- Protects one corner of a 16 kg drone battery that is often put down hard on concrete. The battery has eight corners.
- Datum: the battery's corner, where the planes of three faces meet squarely. The upright edge itself is rounded by 5 mm; the level edges are sharp.

- Along the battery's end face 47 mm from the corner is free, up to the ledge that the battery rests on in the craft.
- Up the upright edge 34 mm is free, up to a guide rib.
- It may stand out 5 mm from the end face, since the battery slides past a guide there.
- Rain, sun, 0 to 40 °C.
- 160,000 a year.

Hard landings on a corner call for rubber, and sun and rain for EPDM. It is compression moulded with its corner up, so every wall leans and the part peels off its core.

Three walls, each 3 mm thick, cap the corner. They reach 43 mm along both level edges and 31 mm up the upright one, which keeps them off the ledge and the rib. Standing out 3 mm, the cap passes the guide with 2 mm to spare. It is glued on, and the large inner faces give the glue its area.

The three outer edges are chamfered by 3.5 mm, so that they do not catch and peel as the battery slides in. The price is thinner rubber just there: about 1.8 mm over the level edges, measured on the diagonal, and 2.8 mm at the very corner, where the chamfers end in a small three-sided flat. Over the rounded upright edge it is 3.8 mm. The level edges next to the corner are the place to watch in drop tests.

The cap's inner upright edge is rounded by 5 mm, like the battery's. A cap that is square inside would leave a hollow 2 to 3 mm deep behind the rounding, and only 1.2 mm of rubber at the very corner.

The model, in build123d:

```python
"""Bumper. Corner cap; the pack's corner is the origin and the pack lies toward -x, -y and -z."""

from build123d import *

CUT = Mode.SUBTRACT
BUMPER, BUMPER_H, BUMPER_T = 46, 34, 3
PACK_R = 5  # rounding of the pack's upright edge


def block(x0, x1, y0, y1, z0, z1):
    (x0, x1), (y0, y1), (z0, z1) = sorted((x0, x1)), sorted((y0, y1)), sorted((z0, z1))
    return Solid.make_box(x1 - x0, y1 - y0, z1 - z0, Plane((x0, y0, z0)))


with BuildPart() as bumper:
    add(block(BUMPER_T - BUMPER, BUMPER_T, BUMPER_T - BUMPER, BUMPER_T, BUMPER_T - BUMPER_H, BUMPER_T))
    chamfer([e for e in bumper.edges() if sum(v > BUMPER_T - 0.1 for v in e.center()) == 2], 3.5)
    room = block(-60, 0, -60, 0, -60, 0)
    add(room.fillet(PACK_R, room.edges().filter_by(Axis.Z)), mode=CUT)

result = bumper.part
```
